- Holds up the lower ball bearing of a 90,000 rpm vertical pump rotor, from below. The bearing floats in three O-rings, which damp the rotor.
- Heights are from a downward-facing shoulder in the aluminium housing; minus is below.
- Housing: bore 22.5 down to -2.5, then M24 x 1.5. At the shoulder a groove 18.5 across and 2 high opens downward; it holds the O-ring round the bearing and needs a floor.
- Bearing: 16 across, lower face at -1.5. It needs 0.15 of play all round. Under its outer ring lies an O-ring of 13 bore and 1.5 cord, to be squeezed by a fifth.
- A spinning nut, 8 across, passes down through the middle.
- An oil cartridge in the same thread reaches up to -11. It is removed for service, and the bearing must then stay put.
- Load: 13 N of preload plus the rotor's weight. Low vacuum with oil mist.
- Needed: 1,500 a year.

The O-rings only damp as intended if their squeeze is the same on every pump. So this ring screws up to a hard stop, the housing's shoulder, and the depth of its pocket sets the squeeze under the bearing. It is turned from 304 stainless, which needs no coating in oil mist and vacuum.

- **Top face:** it lands on the shoulder and closes the groove of the O-ring round the bearing.
- **Pocket:** 16.3 mm across, it gives the bearing 0.15 mm all round. Its floor lies 1.2 mm under the bearing, so the 1.5 mm cord is squeezed by 0.3/1.5 = 20%.
- **Hole:** 12 mm, which leaves 2 mm round the spinning nut and lets oil pass up to the bearing.
- **Length:** 10.5 mm ends it 0.5 mm above the oil cartridge. The two never touch, so the cartridge unscrews alone.
- **Driving:** two 3 mm pin holes in the underside take a spanner from below, the only open side.

The part in CadQuery (millimetres):

```python
"""Bearing retainer. Z points up from the housing's underside; the shoulder, the brief's zero, is at z = 45.5."""

import cadquery as cq

BEARING_Z = 44
BEARING_R = 8
DAMPER_H = 1.2
DAMPER_PLAY = 0.15
RETAINER_Z = 35
RETAINER_TOP = BEARING_Z + 1.5
DAMPER_R = BEARING_R + DAMPER_PLAY
RETAINER_OUTSIDE = [(11, RETAINER_Z), (12, RETAINER_Z + 1), (12, RETAINER_TOP - 4.5), (11, RETAINER_TOP - 3.5), (11, RETAINER_TOP)]
RETAINER_BORE = [(DAMPER_R, RETAINER_TOP), (DAMPER_R, BEARING_Z - DAMPER_H), (6, BEARING_Z - DAMPER_H), (6, RETAINER_Z)]
RETAINER_PINS = [(x, 0) for x in (-8.5, 8.5)]
PIN_HOLE = 3, 1.8  # for a pin spanner

pin_d, pin_depth = PIN_HOLE
pin_holes = (
    cq.Workplane("XY", origin=(0, 0, RETAINER_Z))
    .pushPoints(RETAINER_PINS)
    .circle(pin_d / 2)
    .extrude(pin_depth)
)

retainer = (
    cq.Workplane("XZ")
    .polyline(RETAINER_OUTSIDE + RETAINER_BORE)
    .close()
    .revolve(360, (0, 0, 0), (0, 1, 0))
    .cut(pin_holes)
)

result = retainer
```
